Each painting robot needs a plate that carries its type, serial number and ratings for as long as it works in the booth.
- Place: the flat, painted steel lid of the supply box, 166 × 240 mm. The lid seals a pressurised room, so it must not be pierced.
- Free field, from the lid's centre: x from −68 to 68 mm and y from −38 to 105 mm. Screw heads, a second label and the lid's bevelled corners bound it.
- No load. It is wiped with paint solvent and brushed by sleeves and cables.
- Quantity: 400 a year.

With no load to carry, the plate only has to outlast solvent and rubbing. Stainless steel 304 does that without a coating that could lift.

It is 104 × 126 mm, which fills most of the free field and still keeps clear of the screw heads, so a driver doesn't scratch it. At 0.5 mm thick it lies flat on the lid and has hardly any edge to catch a rag; the 3 mm corner radii serve the same end.

There are no holes, since screws or rivets would pierce the sealed lid. The plate is bonded over its whole back instead. But glue and paint alone, some 0.15 mm together, would insulate it from the lid. It would then hold about 2.3 nF, which rubbing to 1 kV charges with 1.2 mJ, and about 0.2 mJ lights solvent vapour. So a spot 20 mm across under the plate's middle is glued with electrically conductive adhesive, straight on the lid's bare steel. The lid's designer is asked to keep paint off this spot, which lies at x = −4 and y = 33 mm from the lid's centre, and off 10 mm circles under the lid's screw heads: the lid lies on a rubber gasket, so only its screws earth it. Once the plate is on, a meter must show less than 1 MΩ from it to the earth screw on the robot's base. The blank is cut by laser, which needs no tool for so plain an outline. Type, serial number and ratings are laser-engraved in its front, 0.1 mm deep, before it is bonded, since solvent would take off print. The model shows the blank, as the serial number differs on every plate.

The model, in FreeCAD:

```python
"""Data plate. Its back is z = 0; x and y count from the robot's upright first axis, so the lid's centre is at x = -266, y = 0."""

import FreeCAD as App
import Part
from FreeCAD import Vector


def oblong(x0, x1, y0, y1, r, thickness):
    """A plate with round corners."""
    plate = Part.makeBox(x1 - x0, y1 - y0, thickness, Vector(x0, y0, 0))
    corners = [e for e in plate.Edges if abs(e.CenterOfMass.z - thickness / 2) < 0.01]
    return plate.makeFillet(r, corners)


DATA_PLATE, LABEL_T = (-322, -218, -30, 96, 3), 0.5

# the blank; type, serial number and ratings are laser-engraved in its front, 0.1 deep
result = oblong(*DATA_PLATE, LABEL_T)
Part.show(result)
```
